- Closes a robot's disinfectant tank, carries its fogging parts and leads the fog out. 1,500 a year.
- Datum: tank axis, top of a steel ring on which the lid lies. Bearings count from the front.
- Ring: M4 threads at radius 146. Covers leave a radius of 155.
- Tank neck: bore 262, edge at -7, under 10 mm foam.
- Outlet above: opening 54, seat at +45; M4 screws at radius 41, at -60, 60 and 180 degrees.
- Filler spout: 51 mm outside, radius 100 at 40 degrees; its foam ring seats at +66.
- Fan: 60 mm square, holes 50 x 50, radius 97 at 90 degrees. Its air must pass over the mouth of the fogging cup.
- Cup: bore radius 77, rim at -90; M4 standoffs at radius 90, at 0, 120 and 240 degrees; 20 N.
- M12 fittings: radius 108, at 135, 170, 220 and 265 degrees.
- Must fit one way only.

Constant contact with disinfectant and fog suggests polypropylene, and so many seats in one piece suggest injection moulding. Everything points along the axis, so two mould halves form it without slides.

The plate is 3 mm thick with a radius of 152. A spigot of radius 129.5 centres it in the neck and carries the foam, which the 7 mm gap squeezes by 30%.

In the middle a hood narrows from radius 64 to 49 and gathers the fog under the 54 mm outlet. Below the plate the same wall runs on as a baffle to -79, 11 mm above the cup's rim and within its bore, so the fan's air must sweep over the cup's mouth before it can leave.

The outlet's screws go into heat-set inserts, since this joint is opened for every descaling; the fan's tap into plain bosses. Six screws hold the lid, five at 60 degree steps and one shifted by 10, so it fits one way only.

The model, in build123d:

```python
"""Tank lid. With the hood that gathers the fog, the baffle under it and the filler's neck.

z = 0 is the floor under the robot: the ring's top, from which the brief counts heights, is at z = LID_Z = 554. The front is -y."""

import math
from build123d import *

WALL = 3
DRAFT = 0.6
WELL_FLOOR = 603
WELL_WALL = 2.5
HUB_BORE = 54
RISER_SCREW_R = 41
RISER_BEARINGS = (-60, 60, 180)
GASKET = 1.6
BASE_T = 5
PLATE = 4
BASE_Z = 38
BASE_POST_L = 134
UPPER_POST_L = 369
BASE_TOP = BASE_Z + BASE_T
DECK_Z = BASE_TOP + BASE_POST_L
DECK_TOP = DECK_Z + PLATE
RING_Z = DECK_TOP + UPPER_POST_L
LID_R, LID_Z, HOOD_R, BAFFLE_Z, SPIGOT_R = 152, RING_Z + PLATE, (64, 49), 475, 129.5
LID_SCREW_R, LID_BEARINGS = 146, (30, 90, 150, 210, 270, 340)  # one is out of step, so that the lid fits one way only
HOOD_TOP = WELL_FLOOR - WELL_WALL - GASKET
FILLER_AT = (100, 40)
FILLER_D = 46
FILLER_NECK = 620
FAN_AT = (97, 90)
FAN = 60
FAN_HOLES = (50, 50)
GLAND_R = 108
GAUGE_BEARING = 265
CUP_EAR_R = 90
CUP_BEARINGS = (0, 120, 240)
PUMP_BEARING = 135
VALVE_BEARING = 170
ATOMIZER_BEARING = 220
PILOT, INSERT_HOLES = 2.8, {3: 4.05, 4: 5}  # for tapping screws of 3.5; for heat-set inserts, whose knurl stands 0.3 over this
UP = (0, 0, 1)
DOWN = (0, 0, -1)
ON_FLOOR = (Align.CENTER, Align.CENTER, Align.MIN)
CUT = Mode.SUBTRACT


def tan(degrees):
    return math.tan(math.radians(degrees))


def polar(r, bearing, z=0):
    return Vector(r * math.sin(math.radians(bearing)), -r * math.cos(math.radians(bearing)), z)


def pattern(pitch, middle=(0, 0)):
    """The corners of a rectangle of holes; two holes if one side is 0."""
    return sorted({(middle[0] + i * pitch[0] / 2, middle[1] + k * pitch[1] / 2) for i in (-1, 1) for k in (-1, 1)})


def outline(plane, *corners):
    """A closed outline; a corner with a third number is rounded to that radius."""
    with BuildSketch(plane) as sketch:
        Polygon(*[corner[:2] for corner in corners], align=None)
        for u, v, radius in (corner for corner in corners if len(corner) == 3):
            fillet(sketch.vertices().sort_by_distance((u, v, 0))[0], radius)
    return sketch.sketch


def peg(d, length, point, way=UP, draft=0):
    """A round boss or hole from a point along a direction, narrowing by its draft."""
    with BuildPart(Plane(point, z_dir=way)) as part:
        if draft:
            Cone(d / 2, d / 2 - length * tan(draft), length, align=ON_FLOOR)
        else:
            Cylinder(d / 2, length, align=ON_FLOOR)
    return part.part


FAN_SCREWS = pattern(FAN_HOLES, tuple(polar(*FAN_AT))[:2])
GLAND_BEARINGS = (PUMP_BEARING, VALVE_BEARING, ATOMIZER_BEARING)


def holes(d, points):
    """A sketch of round holes."""
    with BuildSketch() as sketch:
        with Locations(*[tuple(point)[:2] for point in points]):
            Circle(d / 2)
    return sketch.sketch


LID_SCREWS = [polar(LID_SCREW_R, bearing) for bearing in LID_BEARINGS]
RISER_BOSSES = [polar(RISER_SCREW_R, bearing, HOOD_TOP) for bearing in RISER_BEARINGS]
FAN_BOSSES = [Vector(x, y, LID_Z + WALL) for x, y in FAN_SCREWS]


def lid_pilots():
    return [peg(INSERT_HOLES[4], 9, at, DOWN) for at in RISER_BOSSES] + [peg(PILOT, 9.5, at, DOWN) for at in FAN_BOSSES]


def filler_bore():
    return peg(FILLER_D + 5.6, FILLER_NECK - LID_Z, polar(*FILLER_AT, FILLER_NECK), DOWN, -DRAFT)


top, (foot, crown), mouth = LID_Z + WALL, HOOD_R, HUB_BORE / 2
with BuildPart() as lid:
    revolve(outline(Plane.XZ, (mouth, HOOD_TOP), (crown, HOOD_TOP), (foot, top), (LID_R, top), (LID_R, LID_Z),
                    (SPIGOT_R, LID_Z), (SPIGOT_R - 0.4, LID_Z - 13), (SPIGOT_R - 1.9, LID_Z - 13), (SPIGOT_R - 2.2, LID_Z),
                    (foot + 0.6, LID_Z), (foot - 0.3, BAFFLE_Z), (foot - 1.7, BAFFLE_Z), (foot - 2.6, LID_Z + 1.5),
                    (crown - 2, HOOD_TOP - WALL), (mouth, HOOD_TOP - WALL)), Axis.Z)
    add(peg(FILLER_D + 12, FILLER_NECK - top, polar(*FILLER_AT, top), UP, DRAFT))
    add(filler_bore(), mode=CUT)
    for d, places in ((10, RISER_BOSSES), (7.2, FAN_BOSSES)):
        for at in places:
            add(peg(d, 9.5, at - Vector(0, 0, 2), DOWN, DRAFT))
    add(lid_pilots(), mode=CUT)
    with BuildSketch(Plane.XY.offset(LID_Z)):
        add(holes(FAN - 4, [polar(*FAN_AT)]))
        add(holes(12.3, [polar(GLAND_R, bearing) for bearing in GLAND_BEARINGS + (GAUGE_BEARING,)]))
        add(holes(5, [polar(CUP_EAR_R, bearing) for bearing in CUP_BEARINGS] + LID_SCREWS))
    extrude(amount=WALL, mode=CUT)

result = lid.part
```
